A heavy cabinet top is held down by four upright M6 bolts, and each needs a seat on the hollow side of a curved rail that is 22 mm thick, 55 mm high and has an inner radius of 255.5 mm. Measured from the rail's inner face and top edge, the bolt's axis lies 28 mm inward, and a 12 mm board under the top comes down to 12 mm below the edge and must rest on the seat. When two people lift the cabinet by its top, one bolt may pull upward with 420 N; the wooden case also swells by a millimetre or so while the top doesn't. The seat must stay hidden behind the rail, and 1,600 are needed a year.

The bolt pulls 28 mm away from the rail, so the joint must resist 420 N x 28 mm = 11.8 Nm. A solid acacia block, 100 mm along the rail and 18 mm high, spreads this over its glued face: 11,800 / (100 x 18² / 6) = 2.2 MPa at the edge. Two 8 mm dowels, 50 mm apart and 19 mm deep, place the block and back up the glue.

The outer face is cut to the rail's 255.5 mm radius. A straight face would touch only at its ends and leave a 5 mm hollow for glue to fill.

The block reaches 50 mm inward, which leaves 22 mm of wood beyond the bolt's axis. The bolt hole is 9 mm, so an M6 bolt can shift 1.5 mm any way as the case swells; a wide washer covers it. At 18 mm high the block stays well above the rail's lower edge.

The part in CadQuery (millimetres):

```python
"""Fixing block. The origin lies on the rail's inner face, 21 mm below its top edge; -Y points inward and +Z up."""

import cadquery as cq

BOARD = 18
FRAME = 22
DOOR_R = 300
DOOR_T = 20
CLEAR = 2.5
INNER_R = DOOR_R - DOOR_T
CASE_R = INNER_R - CLEAR
RAIL_R = CASE_R - FRAME
FIX_L = 100
FIX_W = 50
TOP_BOLT_IN, TOP_BOLT_HOLE = 28, 9  # wide holes let the case swell
DOWEL = 8
IN_EDGE = 20
PAIR = (-25, 25)

rail = cq.Workplane("XY").center(0, -RAIL_R).circle(RAIL_R).extrude(BOARD / 2, both=True)
block = (
    cq.Workplane("XY")
    .center(0, -FIX_W / 2)
    .rect(FIX_L, FIX_W)
    .extrude(BOARD / 2, both=True)
    .intersect(rail)
)

dowels = (
    cq.Workplane("XZ")
    .pushPoints([(x, 0) for x in PAIR])
    .circle(DOWEL / 2)
    .extrude(IN_EDGE)
)
bolt = (
    cq.Workplane("XY")
    .center(0, -TOP_BOLT_IN)
    .circle(TOP_BOLT_HOLE / 2)
    .extrude(BOARD, both=True)
)

result = block.cut(dowels).cut(bolt)
```
